While the breaker is closed, a small lever swings over the closing paddle so that nobody can close it again. A light tension spring moves this lever, and needs a post on it to hook onto.

The lever is a 4 mm steel plate with an 8 mm hole for the post. Taking the plate's face as zero, the spring pulls in a plane 18 mm out, parallel to the plate; its other end is fixed in that plane. The spring is 14 mm outside, of 1.4 mm wire, with a hook at each end. It pulls 13 N at most (0.6 N/mm × 22 mm). The lever swings about 6° at each operation, with a jolt, 10,000 times in all, and the hook must neither jump off nor wander along the post. The place cannot be reached once the drive is assembled. Make 400 a year.

Strength hardly matters here: 13 N × 18 mm is 0.23 N m, about 5 MPa in an 8 mm post. What counts is that the post stands square, stays in and keeps the hook.

It is turned in C45 from bar. The foot is 8.035 mm across for a press fit in the 8 mm hole, and 4 mm long, so it ends flush with the lever's far side. A collar, 12 mm across and 3 mm thick, seats on the plate; a 4 mm press fit alone would be a short guide for a post that stands out 22 mm.

The hook lies in a groove centred 18 mm from the plate. The groove is 2 mm wide for the 1.4 mm wire, so the hook can tilt a little as the lever swings, and 6 mm across, which leaves a step of 1 mm on both sides. Beyond it the post runs on for 3 mm at full diameter and keeps the hook from jumping off.

The part in build123d (millimetres):

```python
"""Blocker post."""

import math
from build123d import *

def polar(radius, angle):
    return Vector(radius * math.cos(math.radians(angle)), radius * math.sin(math.radians(angle)))


def heading(vector):
    return math.degrees(math.atan2(vector.Y, vector.X)) % 360


def meet(a, from_a, b, from_b):
    """The point at these distances from a and b, on the left of the way from a to b."""
    span = (b - a).length
    return a + polar(from_a, heading(b - a) + math.degrees(math.acos((from_a**2 + span**2 - from_b**2) / (2 * from_a * span))))


SEAT = 0.035
CAM = Vector(75, 480)
AXLE = Vector(130, 604)
ROCKER_R = 60
ROCKER_ANGLE = 18
KNEE_LINK = 70
GUIDE_LINK = 55
LATCH_ARM = 44
FRONT_PIN = AXLE - polar(ROCKER_R, ROCKER_ANGLE)
KNEE_REACH, LATCH_RESET = 46, 1  # LATCH_PIN and all that leads to it only set the spring's fitted length, which does not shape the post
LATCHED_PIN = meet(AXLE, LATCH_ARM, meet(FRONT_PIN, KNEE_LINK, CAM, KNEE_REACH), GUIDE_LINK)
LATCH_PIN = AXLE + (LATCHED_PIN - AXLE).rotate(Axis.Z, -LATCH_RESET)
RESET_STUD, RESET_Y = Vector(57, 535), -92
RESET_SPAN = (RESET_STUD - LATCH_PIN).length
BLOCKER_Y = -112
BLOCKER_T = 4
RESET_SPRING = (14, 1.4, round(RESET_SPAN + 7.4, 1), 67, 28)
CUT = Mode.SUBTRACT


def outline(*corners):
    """A polygon. A corner is a point, (u, v), or, if it is rounded, (point, radius) or (u, v, radius)."""
    corners = [(c, 0) if isinstance(c, Vector) else c if isinstance(c[0], Vector) else (Vector(*c[:2]), sum(c[2:])) for c in corners]
    turns = []
    for k, (point, radius) in enumerate(corners):
        back, ahead = ((corners[n % len(corners)][0] - point).normalized() for n in (k - 1, k + 1))
        half = math.radians(back.get_angle(ahead)) / 2
        leg, crown = radius / math.tan(half), radius / math.sin(half) - radius
        turns.append([point + back * leg, point + (back + ahead).normalized() * crown, point + ahead * leg] if radius else [point])
    return closed(turns)


def closed(turns):
    """The face inside a chain of corners and three-point arcs that straight lines join."""
    arcs = [Edge.make_three_point_arc(*turn) for turn in turns if len(turn) == 3]
    lines = [Edge.make_line(a[-1], b[0]) for a, b in zip(turns, turns[1:] + turns[:1]) if (a[-1] - b[0]).length > 1e-6]
    with BuildSketch() as sketch:
        make_face(arcs + lines)
    return sketch.sketch


def turn(*profile, mode=Mode.ADD):
    """Revolves corners (radius, z) about z."""
    revolve(Plane.XZ * outline(*profile), Axis.Z, mode=mode)


def shaft(start, *steps, lead=0.5):
    """A stepped shaft along z; a step is (diameter, where it ends). lead is the chamfer of both ends, or one for each."""
    corners = []
    for (d, end), begin in zip(steps, [start] + [s[1] for s in steps]):
        corners += [(d / 2, begin), (d / 2, end)]
    (r0, z0), (r1, z1), (first, last) = corners[0], corners[-1], lead if isinstance(lead, tuple) else (lead, lead)
    turn((0, z0), (r0 - first, z0), (r0, z0 + first), *corners[1:-1], (r1, z1 - last), (r1 - last, z1), (0, z1))


def hook_groove(d, wire, at, radius=None):
    half, radius = wire / 2 + 0.3, radius or 1.5 * (wire > 4)
    turn((d / 2, at - half, radius), (d / 2 + wire, at - half), (d / 2 + wire, at + half), (d / 2, at + half, radius), mode=CUT)


pressed = BLOCKER_T
reach = RESET_Y - BLOCKER_Y - BLOCKER_T / 2

with BuildPart() as part:
    shaft(-pressed, (8 + SEAT, 0), (12, 3), (8, reach + 4))
    hook_groove(6, RESET_SPRING[1], reach)

result = part.part
```
